A stainless column, 275 mm square, rises and sinks 500 mm through the sloping roof of a cabinet, at up to 210 mm/s. The roof's opening clears it by 5 mm all round. Something has to close that gap against dust and drips and wipe the column without marking it.

The roof slopes at 27 degrees and is parted by a seam across the column, 130 mm uphill of the column's axis, measured level. This piece belongs to the lower part of the roof, whose edge is at 128.5 mm; another closes the rest. It sits under the 2 mm roof sheet. Backing strips along the seam begin 162.7 mm either side of the centre line. We build 300 cabinets a year.

Felt touches stainless steel without scratching it, holds back dust and drips, and follows small errors of the column. A rubber lip would seal better but drags and squeals on a dry column.

The piece is a flat U, 4 mm thick and 25 mm wide at its sides, laser-cut and glued under the roof. At the sides 5 mm of that width bridges the gap and 20 mm is left for glue. Its outer width of 325 mm just passes between the backing strips.

Because the roof slopes, the column cuts its plane in a rectangle: 275 mm across, but 275 / cos 27° = 309 mm along the slope. The inner edge has that shape, with no clearance. The column's lower corner on the +y side is folded, with an outer radius of 4.5 mm, so the felt's has 4.5 mm too. The slope stretches the fold a little, which leaves 0.1 mm; a radius of 1 mm, as at the welded corner on the other side, would leave a gap of about 1.5 mm there for dust and drips. The felt therefore has a right way up: its larger radius goes to the +y side. The cut is square to the felt, so over its thickness the column leans 2 mm, which the felt takes up, half at each face. The legs end just short of the seam.

The part in FreeCAD (millimetres):

```python
"""Column wiper. x runs up the slope, and the column's axis crosses the middle of the felt's thickness at x = 325.3, y = 0; z = 0 is the underside."""

import math
import FreeCAD as App
import Part
from FreeCAD import Vector

NOSE_CENTRE, NOSE_R = (-150, 445), 308
FRONT_SLOPE = 27
SEAM_X, SEAM_GAP = 130, 3
WIPER_W = 25
WIPER_T = 4
SLEEVE = 275
SLEEVE_R = 4.5  # outside the column's folded corner


def sin(a):
    return math.sin(math.radians(a))


def cos(a):
    return math.cos(math.radians(a))


def nose_point(angle, inset=0):
    return NOSE_CENTRE[0] + (NOSE_R - inset) * cos(angle), NOSE_CENTRE[1] + (NOSE_R - inset) * sin(angle)


ROOF_X, ROOF_Z = nose_point(90 + FRONT_SLOPE)
NOSE_END = SEAM_X - SEAM_GAP / 2


def up_roof(x, inset=0):
    """How far up the front slope x lies, at this depth under the skin."""
    return (x - ROOF_X - inset * sin(FRONT_SLOPE)) / cos(FRONT_SLOPE)


def column_box(gap, t):
    length, width = (SLEEVE + 2 * gap) / cos(FRONT_SLOPE), SLEEVE + 2 * gap
    return Part.makeBox(length, width, t, Vector(up_roof(0) - length / 2, -width / 2, 0))


def upright_edges(shape, t):
    return [e for e in shape.Edges if e.BoundBox.ZLength > t / 2]


def column_opening(gap, t):
    box = column_box(gap, t)
    return box.makeFillet(max(gap - 2, 1), upright_edges(box, t))


def column_section(t):
    """The column where the roof cuts it. Of its lower corners, the one at +y is folded and the other welded."""
    column = column_box(0, t)
    for side, r in ((-1, 1), (1, SLEEVE_R)):
        corner = [e for e in upright_edges(column, t)
                  if e.CenterOfMass.x < up_roof(0) and e.CenterOfMass.y * side > 0]
        column = column.makeFillet(r, corner)
    return column


gap = 0
width = WIPER_W
t = WIPER_T

frame = column_opening(gap + width, t).cut(column_section(t))
end = up_roof(NOSE_END) - 1
frame = frame.cut(Part.makeBox(SLEEVE, 2 * SLEEVE, 3 * t, Vector(end, -SLEEVE, -t)))

result = frame
Part.show(result)
```
